Please seal the clean-out hatches on the machine's fuel and oil tanks. One part should serve both, so it meets diesel and warm mineral oil. The tanks are vented; the hatch sees splashing and at most 0.1 bar.

The hatch ring and its cover are both flat, 140 mm outside. The ring's opening is 100 mm. Six M6 × 16 screws on a 120 mm circle go through the 6.35 mm cover into the ring, which is 8 mm thick and tapped through. The ring is welded to thin sheet and coated, not machined, so expect it to be slightly out of flat. Mechanics will open the hatch and close it again. 40 a year.

Diesel and oil both swell ordinary rubber, so the material is NBR. The ring is not machined, which calls for a soft, fairly thick seal: 3 mm sheet, squeezed to about 2.5 mm. Those 0.5 mm take up the ring's unevenness.

Thicker sheet would cost thread. With 2.5 mm under a 6.35 mm cover, a 16 mm screw still has 7 mm in the ring.

The gasket covers the whole face, 140 mm outside and 100 mm inside, and the screws hold it in place through 6.6 mm holes. That leaves 6.7 mm of rubber on each side of a hole, so the seal runs unbroken inside the screws. It is laser-cut from sheet and needs no die.

The model, in OpenSCAD:

```openscad
// Hatch gasket.

$fn = 192;

HATCH = 140;
HATCH_BORE = 100;
GASKET = 3;

thick = GASKET;
screw_hole = 6.6;
bore = HATCH_BORE;
screw_count = 6;
eps = 0.1;

module circle_of(d, count) {
    for (k = [0 : count - 1])
        rotate([0, 0, k * 360 / count])
            translate([d / 2, 0, 0])
                children();
}

module hole(d) {
    translate([0, 0, -eps])
        cylinder(d = d, h = thick + 2 * eps);
}

difference() {
    cylinder(d = HATCH, h = thick);
    hole(bore);
    circle_of((HATCH + HATCH_BORE) / 2, screw_count)
        hole(screw_hole);
}
```
